This rail runs along the widest part of an underwater vehicle's protective frame on the port side, and it ties the frame together from bow to stern. Twelve are needed a year.

From the frame's datum, x forward, y to port, z up:
- Bow: welded to an upright 20 mm tube at x 615, y 130, at height z 259.
- Middle: level at y 400, z 259. Two hoops of 20 mm tube stand on it at x -310 and 300, two tabs 30 wide are welded on at x -275 and 342, and a shelf 64 wide at x 392 carries a 3.2 kg sonar.
- Stern: welded to a 20 mm tube that runs across at x -725, z 472; the joint is at y 130.
- Under the middle, a 20 mm tube of the frame's lower half runs level at y 400, z 237.
- Propeller guards inside it reach out to y 376, and the end of one propeller's shaft, at x -2, z 336, to y 385. The rail passes them when the frame's upper half is lifted off.
- It takes 300 N anywhere without a lasting bend.
- It works in salt water and must not trap any.

One continuous tube passes every joint on this side, so the hoops, tabs and shelf are welded to an unbroken member. It is 316, 20 x 1.5. Between the hoops, 610 apart, 300 N gives 122 MPa on simple supports, against about 205 MPa of yield. The bent stern end is to be tested.

Three bends are enough: one turns the tube in toward the bow, one in toward the stern, and the third lifts it to the cross tube. All have a radius of 60, so the bender keeps one die. The middle straight runs from about x -321 to 447, which just holds the aft hoop's foot and leaves room for the shelf. The tube's inner side at y 390 passes the guards by 14 and the shaft's end by 5. Its underside lies 2 over the lower tube; 300 N between the hoops bends it by about 2, so the two may just touch, which does no harm.

Both ends are notched for their tubes, and the welds close them. The level run is the lowest part, so a 4 mm hole straight down through it empties the whole tube. Some air stays in the rising stern end when it floods.

The part in CadQuery (millimetres):

```python
"""Port rail. x and y are the frame's; z is 0 on the level run's centre line, 259 over the frame's datum."""

from math import atan, pi, sqrt, tan
import cadquery as cq

UP = cq.Vector(0, 0, 1)
PORT = cq.Vector(0, 1, 0)

TUBE_D, TUBE_WALL, BEND_R = 20, 1.5, 60
NOTCH_D, NOTCH_GAP, NOTCH_SHORT, DRAIN_D = 20.5, 0.1, 5, 4  # the cage floods through drain holes
CAGE_Y = 400
MID_Z = 259
KNEE_Z, PEAK_Z = 475, 585
BOW_X = 615
BOW_Y = 130
MID_FORE_X, MID_AFT_X, QUARTER_X, QUARTER_Y = 485, -345, -612, 150
STERN_X = -725
STERN_STRUT_Y = 130
ROOF = atan((PEAK_Z - KNEE_Z) / CAGE_Y)
RAIL_Z = KNEE_Z - BEND_R * tan(pi / 4 - ROOF / 2) + BEND_R * sqrt(0.5)

PORT_RAIL = [
    cq.Vector(BOW_X, BOW_Y, 0),
    cq.Vector(MID_FORE_X, CAGE_Y, 0),
    cq.Vector(MID_AFT_X, CAGE_Y, 0),
    cq.Vector(QUARTER_X, QUARTER_Y, 0),
    cq.Vector(STERN_X, STERN_STRUT_Y, RAIL_Z - MID_Z),
]


def tube_corners(tube):
    """The centre line's corners; a notched end stops short of the other tube's axis."""
    bow = tube[0] + (tube[1] - tube[0]).normalized() * NOTCH_SHORT
    stern = tube[-1] + (tube[-2] - tube[-1]).normalized() * NOTCH_SHORT
    return [bow, *tube[1:-1], stern]


def notch(at, near, way):
    """The cutter for an end that meets another tube, which runs along way."""
    away = way.cross((at - near).cross(way)).normalized()
    centre = at + away * ((NOTCH_D - TUBE_D) / 2 - NOTCH_GAP)
    return cq.Workplane(cq.Plane(centre, normal=way)).circle(NOTCH_D / 2).extrude(TUBE_D, both=True)


corners = tube_corners(PORT_RAIL)
path = cq.Wire.makePolygon(corners).fillet(BEND_R)

# a drain hole through the longest straight
drain = (
    cq.Workplane("XY")
    .center(MID_FORE_X + (MID_AFT_X - MID_FORE_X) * 0.3, CAGE_Y)
    .circle(DRAIN_D / 2)
    .extrude(TUBE_D, both=True)
)

result = (
    cq.Workplane(cq.Plane(corners[0], normal=corners[1] - corners[0]))
    .circle(TUBE_D / 2)
    .circle(TUBE_D / 2 - TUBE_WALL)
    .sweep(path)
    .cut(notch(PORT_RAIL[0], PORT_RAIL[1], UP))
    .cut(notch(PORT_RAIL[-1], PORT_RAIL[-2], PORT))
    .cut(drain)
)
```
